Every fan module carries its type and its origin on two labels of one size, one on top and one on the side.

- Surface: a flat strip on the fan's housing, 9.9 mm wide, from 6.3 to 34.3 mm behind the front collar's rear face. Ahead of it, from 0.1 to 6.3 mm, lie two spacer frames whose faces are about 0.1 mm lower.
- The module slides into a metal bay with 0.75 mm of room a side; the label must not catch.
- Warm air to 55 °C, stored at -40 to 70 °C.
- Text is printed later.
- 600,000 a year, two a module.

Sliding in and out of a metal bay rules out paper and thick stock. The label is 0.1 mm self-adhesive polyester film, which leaves 0.65 mm to the wall.

It measures 32 × 6.3 mm, for a long line of print. The width leaves about 1.8 mm of flat on each side, so hand placement needs no jig. The length runs over the spacers, where the film bridges a step of only 0.1 mm, and most of it still holds on the housing.

The corners have a 0.6 mm radius, because sharp ones lift first when they rub. A steel-rule die cuts the outline, and one die serves both places.

CAD program (CadQuery, mm):

```python
"""Type label. The origin is the middle of its glued face, 17 mm behind the front collar's rear face."""

import cadquery as cq

FILM = 0.1
TYPE_LABEL = (32, 6.3)


def label(length, width, radius):
    return cq.Workplane("XY").rect(length, width).extrude(FILM).edges("|Z").fillet(radius)


result = label(*TYPE_LABEL, 0.6)
```
